Design a cover for the foot of a pool's wall column. It hides a plate and two screw heads that would otherwise catch bare toes.

Datum: the wall's outer face and the ground. The column is 110 mm wide and its front is 53.5 mm out. Its front corners are bevelled, from 42.5 mm out on the flank to 50.5 mm out and 8 mm in from the flank. In each flank it has a window, 8 mm deep by 5 mm high, centred 16 mm out and 54.5 mm up. The plate lies on the ground, 2 mm thick and 156 mm wide, and reaches 64 mm out with 6 mm corners. The screw heads stand 4 mm off the flanks, 20 mm up. A rail along the wall reaches 3.5 mm out and 17 mm up.

The column is already standing when the cover goes on, so it can only come from the front. No tools. Sun, rain and mowing. 72,000 a year.

Bare toes ask for a dome without corners: 176 mm wide, 58 mm high, with a round nose and a 45 mm shoulder. It is injection-moulded in UV-stabilised PP with a 3 mm skin, which leaves an 85 mm radius inside the nose. The plate's corners, 83 mm from the nose's centre before rounding, just fit.

Because it slides on from the front, the top has a notch open at the back, 110.4 mm wide for the 110 mm column. The notch is square, so it leaves a gap at each of the column's bevels, but nothing thicker than 6.6 mm gets through, and no toe does. On each side of the notch a barb stands 0.7 mm into the column's width. Its ramp rides along the flank, then the barb drops into the window with 0.2 mm of play behind it. No screw is needed.

The back edge stops 5 mm from the wall at the ground and stays at least 1 mm clear of the rail. The walls have 3° of draft.

The part in CadQuery (millimetres):

```python
"""Shoe."""

import math

import cadquery as cq

BACK = 3.5  # from the wall to the column's back
UPRIGHT_W = 110
UPRIGHT_D = 50
UPRIGHT_FACE = BACK + UPRIGHT_D
SKIN = 3
DRAFT = 3
SHOE = (88, 58, 45, 35)
BARB = 0.7
CATCH_Y = 16
CATCH_L = 8


def both_sides(half):
    return [(-p[0], *p[1:]) for p in reversed(half)] + list(half)


def shoe_form(half, high, shoulder, centre, inset=0):
    radius = half - inset
    return (
        cq.Workplane("XY")
        .center(0, centre - half / 2)
        .slot2D(half + 2 * radius, 2 * radius, 90)
        .extrude(high - inset, taper=DRAFT)
        .faces(">Z")
        .edges()
        .fillet(shoulder - inset)
    )


form = SHOE
width = UPRIGHT_W
face = UPRIGHT_FACE

x, high, play, catch = width / 2, form[1], 0.2, CATCH_Y + CATCH_L / 2 - 0.2

# the back leans by 1 over the height of the shoe
front = (
    cq.Workplane("YZ")
    .polyline([(BACK + 2.5, -high), (3 * high, -high), (3 * high, 2 * high), (BACK - 0.5, 2 * high)])
    .close()
    .extrude(2 * high, both=True)
)

notch = [(x + play, 0), (x + play, catch - 6), (x - BARB, catch - 1.5), (x - BARB, catch), (x + play, catch), (x + play, face)]
depth = 4 * SKIN
opening = (
    cq.Workplane("XY", origin=(0, 0, high - depth))
    .polyline(both_sides(notch))
    .close()
    .offset2D(depth * math.tan(math.radians(1)), "intersection")
    .workplane(offset=depth)
    .polyline(both_sides(notch))
    .close()
    .loft(ruled=True, combine=False)
)

result = shoe_form(*form).cut(shoe_form(*form, SKIN)).intersect(front).cut(opening)
```
